At the tip of each arm of our spraying drone, a motor stands on a saddle above a 55 mm tube. Your part is the lower half of that clamp.

Datum: the tube's axis under the motor's axis, x along the tube, z up. The saddle's lower face is at z +1. Four M6 screws come up from below at x ±38, y ±36, through your part and the saddle into the motor. A moulded fairing hangs from your part: its inner floor is at z −35.5, flat for about 33 mm each way along x and 13 mm each way across it, and from there it rises by 14° outward, 22° inward and 35° to the sides. It is fixed at x ±24, and on the rear arms it also bears an atomizer of about 1 kg. A 14 mm cable way passes down the middle.

The rotor pulls up with 660 N and twists with 42 N m. Outdoors, with spray residue. 4,000 a year.

Thrust lifts the motor, the screws lift this cap, and the cap lifts the tube, so it is in the main load path. The shape is the same all along the tube, which suits an extrusion in 6061-T6, sawn and drilled.

The shell round the tube is 3.2 mm thick. Two ears, 7 mm thick, carry the M6 screws. Their top faces lie at z −1, so a 2 mm gap to the saddle remains and the screws squeeze the tube before the halves can meet.

Below, a keel reaches down to the fairing's floor at z −35.5. It gives 8 mm of metal for two M5 threads and holds the 14 mm cable hole.

The ends are sawn at 25°. The keel is then about 63 mm long at the bottom, short enough for the fairing's flat floor, while the ears keep the length that the outer screws need.

The part in CadQuery (millimetres):

```python
"""Clamp cap."""

from math import radians, tan
import cadquery as cq

SIDES = (1, -1)
TUBE_D = 55
MOUNT_W = 86
CAP_EAR = -8
CAP_KEEL = -35.5
CAP_MITRE = 25
MOUNT_BOLT_X, MOUNT_BOLT_Y, CAP_HALF = 38, 36, 48
MOUNT_BOLTS = [(i * MOUNT_BOLT_X, j * MOUNT_BOLT_Y) for i in SIDES for j in SIDES]
KEEL_BOLTS = [(side * 24, 0) for side in SIDES]
LEAD_HOLE_D = 14


def make_clamp_cap():
    """Its ends are mitred to lie in the fairing's pointed underside."""
    above = cq.Workplane("XY", origin=(0, 0, -1)).box(100, 100, 51, centered=(True, True, False))
    ears = (
        cq.Workplane("XY", origin=(0, 0, CAP_EAR))
        .box(2 * CAP_HALF, MOUNT_W, -1 - CAP_EAR, centered=(True, True, False))
        .edges("|X")
        .fillet(1.5)
    )
    keel = (
        cq.Workplane("YZ")
        .polyline([(11, CAP_KEEL), (18, -22), (-18, -22), (-11, CAP_KEEL)])
        .close()
        .extrude(CAP_HALF, both=True)
        .edges("|X")
        .edges("<Z")
        .fillet(2)
    )
    tube = cq.Workplane("YZ").circle(TUBE_D / 2).extrude(CAP_HALF + 1, both=True)

    low = -40
    low_half = CAP_HALF + low * tan(radians(CAP_MITRE))
    mitre = (
        cq.Workplane("XZ")
        .polyline([(-CAP_HALF, 0), (CAP_HALF, 0), (low_half, low), (-low_half, low)])
        .close()
        .extrude(MOUNT_W, both=True)
    )

    cap = (
        cq.Workplane("YZ")
        .circle(TUBE_D / 2 + 3.2)
        .extrude(CAP_HALF, both=True)
        .cut(above)
        .union(ears)
        .union(keel)
        .cut(tube)
        .intersect(mitre)
    )
    return (
        cap.copyWorkplane(cq.Workplane("XY"))
        .pushPoints(MOUNT_BOLTS)
        .hole(6.6)
        .pushPoints(KEEL_BOLTS)
        .hole(5)
        .pushPoints([(0, 0)])
        .hole(LEAD_HOLE_D)
    )


result = make_clamp_cap()
```
